Please design the larger wheel of the first reduction in a truck's traction drive. The ratio is 3.33:1.

It meshes with a right-hand pinion of 21 teeth, normal module 2.5, 20° normal pressure angle, 15° helix and 30 mm width, at a centre distance of 117.76 mm. The pinion runs at up to 2,780 rpm, and a brake on its shaft can load it with 80 N m in either direction.

The wheel sits on a 35 mm shaft with a key 10 mm wide and 25 mm long, which stands 3 mm out of the shaft. A shoulder and a bearing ring 30 mm apart hold it endways. The housing leaves a radius of 97 mm round the shaft. Gear oil, 200 a year. The truck works near people, so it should run quietly.

Ratio and centre distance give 70 teeth, left-hand to suit the pinion. The pitch diameter is 2.5 x 70 / cos 15° = 181.2 mm and the tip 186.2 mm, which clears the housing by 3.9 mm.

Braking puts 80 x 70 / 21 = 267 N m on the wheel, or 2.9 kN at the teeth. Over 30 mm of width, with a form factor of 0.43, the roots bend with about 90 MPa. That is modest, but the flanks run at 7.9 m/s for the life of the truck, so I hob them in 16MnCr5 and case-harden. Hardening warps the disc by some hundredths of a millimetre, which would be heard at that speed, so the flanks and the bore are ground afterwards.

The key flank takes 15.2 kN on 25 x 3 mm, about 200 MPa, which the core stands. The keyway is 3.3 mm deep to leave air over the key.

The body is a plain solid disc, as wide as its seat. Nothing asks for less mass, so I don't turn a web into it.

The part in build123d (millimetres):

```python
"""Helical wheel."""

import math
from functools import cache
from build123d import *

MODULE = 2.5
HELIX = 15
GEAR_TEETH = 70
GEAR_W = 30
BACKLASH = 0.15
CUT = Mode.SUBTRACT
PLANES = {"x": Plane.YZ, "y": Plane.XZ, "z": Plane.XY}
WAYS = {"x": Vector(1, 0, 0), "y": Vector(0, 1, 0), "z": Vector(0, 0, 1)}


def polar(r, angle, about=(0, 0)):
    return about[0] + r * math.cos(math.radians(angle)), about[1] + r * math.sin(math.radians(angle))


def corners(u0, u1, v0, v1, r=0):
    return [(u0, v0, r), (u1, v0, r), (u1, v1, r), (u0, v1, r)]


def outline(points):
    """A closed sketch through (u, v) or (u, v, corner radius)."""
    at, runs = [Vector(p[0], p[1]) for p in points], []
    for k, p in enumerate(points):
        if len(p) < 3 or not p[2]:
            runs.append([at[k]])
            continue
        back, on = (at[k - 1] - at[k]).normalized(), (at[(k + 1) % len(at)] - at[k]).normalized()
        half = math.acos(back.dot(on)) / 2
        runs.append([at[k] + back * (p[2] / math.tan(half)), at[k] + (back + on).normalized() * (p[2] / math.sin(half) - p[2]), at[k] + on * (p[2] / math.tan(half))])
    edges = []
    for run, following in zip(runs, runs[1:] + runs[:1]):
        if len(run) == 3:
            edges.append(Edge.make_three_point_arc(*run))
        if (following[0] - run[-1]).length > 1e-6:
            edges.append(Edge.make_line(run[-1], following[0]))
    return Face(Wire(edges))


def station(axis, level):
    """The sketch plane across an axis: (y, z) for x, (x, z) for y, (x, y) for z."""
    return PLANES[axis].offset(-level if axis == "y" else level)


def plate(axis, shape, start, end, mode=Mode.ADD, frame=Location()):
    """Extrudes a sketch, or the outline through a list of points, along an axis."""
    face = outline(shape) if isinstance(shape, list) else shape
    way = (Location((0, 0, 0), frame.orientation) * Pos(WAYS[axis])).position
    extrude(frame * (station(axis, start) * face), end - start, dir=way, mode=mode)


def block(x0, x1, y0, y1, z0, z1, r=0, mode=Mode.ADD, frame=Location()):
    plate("z", corners(x0, x1, y0, y1, r), z0, z1, mode, frame)


def turned(profile, mode=Mode.ADD, frame=Location()):
    """Revolves a section of (diameter, z) or (diameter, z, chamfer) about z."""
    at, points = [Vector(p[0] / 2, p[1]) for p in profile], []
    for k, p in enumerate(profile):
        ends = [at[k] + (at[j % len(at)] - at[k]).normalized() * p[2] for j in (k - 1, k + 1)] if len(p) > 2 else [at[k]]
        points += [(e.X, e.Y) for e in ends]
    revolve(frame * (Plane.XZ * outline(points)), Axis.Z.located(frame), mode=mode)


def involute(count, pitch, pressure, tooth, root, tip, start=0):
    """A section with involute teeth, one at the angle start; pitch, root and tip are radii, tooth is the thickness on the pitch circle."""
    base = pitch * math.cos(pressure)

    def flank(r):
        a = math.acos(min(base / r, 1))
        return math.degrees(tooth / 2 / pitch + math.tan(pressure) - pressure - math.tan(a) + a)

    low, edges = max(base, root), []
    radii = (low, (2 * low + tip) / 3, (low + 2 * tip) / 3, tip)
    for k in range(count):
        a = start + 360 * k / count
        up, down = ([Vector(*polar(r, a + s * flank(r))) for r in radii] for s in (-1, 1))
        feet = [Vector(*polar(root, b)) for b in (a - flank(low), a + flank(low), a + 360 / count - flank(low))]
        edges += [Edge.make_spline(up), Edge.make_line(up[-1], down[-1]), Edge.make_spline(down[::-1]), Edge.make_line(feet[1], feet[2])]
        if low > root:
            edges += [Edge.make_line(feet[0], up[0]), Edge.make_line(down[0], feet[1])]
    return Face(Wire(edges))


def teeth(module, count, helix=0, start=0):
    """The transverse section of a gear wheel, 20 degrees."""
    pitch = module * count / 2 / math.cos(math.radians(helix))
    pressure = math.atan(math.tan(math.radians(20)) / math.cos(math.radians(helix)))
    return involute(count, pitch, pressure, math.pi * pitch / count - BACKLASH, pitch - 1.25 * module, pitch + module, start)


def helical(count, hand, start):
    radius = MODULE * count / 2 / math.cos(math.radians(HELIX))
    twist = hand * math.degrees(GEAR_W * math.tan(math.radians(HELIX)) / radius)
    add(Solid.extrude_linear_with_rotation(teeth(MODULE, count, HELIX, start), (0, 0, 0), (0, 0, GEAR_W), twist))


def keyed_bore(d, key, depth, length):
    """A bore with its DIN 6885 keyway toward +x."""
    turned([(0, 0), (d + 1, 0), (d, 0.5), (d, length - 0.5), (d + 1, length), (0, length)], CUT)
    block(0, d / 2 + depth, -key / 2, key / 2, 0, length, mode=CUT)


@cache
def make_helical_wheel():
    with BuildPart() as wheel:
        helical(GEAR_TEETH, -1, 0)
        keyed_bore(35, 10, 3.3, GEAR_W)
    return wheel.part


result = make_helical_wheel()
```
